The wheel drive of a pool robot ends in a differential that runs in open, sandy water. Your part is its driven gear, and also one of the two cheeks that hold the planets. The datum is the face toward the planets, on the axle; angles start at a tooth's middle.

- Pinion: module 1, 30 teeth, 45 mm from the axle, from 0 to 8 mm outboard.
- Axle: 8 mm, turning slowly inside your part in curves. A clip on it starts 15.2 mm outboard.
- Four planet pins, 4 x 24 mm, at 19 mm radius and 72.1, 115.4, 252.1 and 295.4 degrees. The other cheek is 18.6 mm away, with equal seats and an equal hub, which runs on the other wheel's axle, in line with yours.
- Two 3.5 mm screws hold that cheek by its two 8 mm pillars, which stand against the datum face, at 19 mm radius and 3.75 and 183.75 degrees.

Torque is 1.2 N m, and 2 N m at the limit. 20,000 a year.

Centres of 45 mm and a 30-tooth pinion call for 60 teeth. At 2 N m the tooth force is 2 / 0.030 = 67 N. On 8 mm of width that bends the teeth with less than 25 MPa, which acetal carries. Acetal also runs wet without grease, where nylon would swell and close the backlash.

Making gear and cheek one piece saves a joint in the torque's path. A 2.8 mm web joins the toothed rim to a hub 13.2 mm across and 15 mm long. The hub ends 0.2 mm before the clip. Its bore is 8.2 mm at its narrowest, in the middle, where two core pins meet. With that waist the hub alone would let the gear tilt 1.4 degrees each way. The other cheek's hub keeps it upright: the two waists are 33.6 mm apart, and 0.1 mm of play at 16.8 mm from the middle allows 0.34 degrees, or 0.2 mm at the teeth.

The planet pins sit in blind holes 2.9 mm deep, each with its own boss. With the other cheek's seats they trap the pins, with 0.4 mm of end play. The web has plain 3.9 mm holes for the two screws.

The part in CadQuery (millimetres):

```python
"""Gear. The large gear is also one cheek of the differential."""

from math import acos, asin, cos, degrees, pi, radians, sin, tan
import cadquery as cq

SIDES = (-1, 1)
DRAFT, RIB_DRAFT = 1, 0.6
PLAY = 0.3  # between mouldings that slip together
CLEAR = {2.9: 3.2, 3.5: 3.9, 4: 4.5, 4.2: 4.6}  # clearance holes, by screw size
SHAFT_D = 8
MODULE = 1
GEAR_TEETH = 60
GEAR_W = 8
BACKLASH = 0.2
SUN_TEETH = 24
PLANET_TEETH = 14
PLANET_L = 18
PLANET_PIN = (4, 24)
DIFF_W = PLANET_L + 2 * PLAY
DIFF_WEB = 2.8
DIFF_HUB_D = 13.2
DIFF_HUB_L = 15
ORBIT = MODULE * (SUN_TEETH + PLANET_TEETH) / 2


def lean(height, angle=DRAFT):
    return abs(height) * tan(radians(angle))


def polar(r, angle):
    return r * cos(radians(angle)), r * sin(radians(angle))


def peg(d, z0, z1, draft=RIB_DRAFT):
    """A round boss or hole, d across at z0."""
    height = abs(z1 - z0)
    return cq.Solid.makeCone(d / 2, d / 2 - lean(height, draft), height, cq.Vector(0, 0, z0), cq.Vector(0, 0, z1 - z0))


def waisted(d, z0, z1):
    """A bore that two core pins make: at its size where they meet, with the least draft toward both ends."""
    middle = (z0 + z1) / 2
    end_r = d / 2 + lean(z1 - middle, RIB_DRAFT)
    return (
        cq.Workplane("XZ")
        .polyline([(0, z0), (end_r, z0), (d / 2, middle), (end_r, z1), (0, z1)])
        .close()
        .revolve(360, (0, 0, 0), (0, 1, 0))
    )


def gear_outline(teeth):
    """Involute teeth of 20 degrees, one of them on +x."""
    pitch_r = MODULE * teeth / 2
    base_r, tip_r, root_r = pitch_r * cos(radians(20)), pitch_r + MODULE, pitch_r - 1.25 * MODULE
    involute = lambda r: degrees(tan(acos(min(base_r / r, 1))) - acos(min(base_r / r, 1)))
    half = lambda r: degrees((pi * MODULE / 2 - BACKLASH / 2) / (2 * pitch_r)) + involute(pitch_r) - involute(r)
    outline = cq.Workplane("XY")
    for k in range(teeth):
        at = 360 * k / teeth
        up, down = ([polar(r, at + s * half(r)) for r in (root_r, pitch_r, tip_r)] for s in SIDES)
        outline = outline.lineTo(*up[0]) if k else outline.moveTo(*up[0])
        outline = outline.threePointArc(up[1], up[2]).lineTo(*down[2]).threePointArc(down[1], down[0])
    return outline.close()


CAGE_ANGLE = 90 / SUN_TEETH
PLANET_ANGLES = [CAGE_ANGLE + pair + s * degrees(asin(MODULE * PLANET_TEETH / 2 / ORBIT)) for pair in (90, 270) for s in SIDES]
PILLARS = [polar(ORBIT, CAGE_ANGLE + turn) for turn in (0, 180)]


def carrier_seats(body, angles):
    """The hub that runs on a half shaft, and the blind seats of the planets' pins; z = 0 faces the planets."""
    d, length = PLANET_PIN
    depth = (length - DIFF_W) / 2 + 0.2
    seats = cq.Workplane("XY").pushPoints([polar(ORBIT, angle) for angle in angles])
    boss = peg(d + 4.4, -1, -depth - 2)
    return (
        body.union(cq.Workplane(obj=peg(DIFF_HUB_D, -1, -DIFF_HUB_L)))
        .union(seats.eachpoint(lambda loc: boss.moved(loc)))
        .cut(seats.circle((d + 0.05) / 2).extrude(-depth))
        .cut(waisted(SHAFT_D + 0.2, 0, -DIFF_HUB_L))
    )


rim_r = MODULE * GEAR_TEETH / 2 - 4
gear = gear_outline(GEAR_TEETH).extrude(-GEAR_W)
gear = gear.cut(cq.Workplane(obj=peg(2 * rim_r, -GEAR_W, -DIFF_WEB, DRAFT)))
gear = carrier_seats(gear, PLANET_ANGLES)
gear = gear.cut(cq.Workplane("XY").pushPoints(PILLARS).circle(CLEAR[3.5] / 2).extrude(-GEAR_W))

result = gear
```
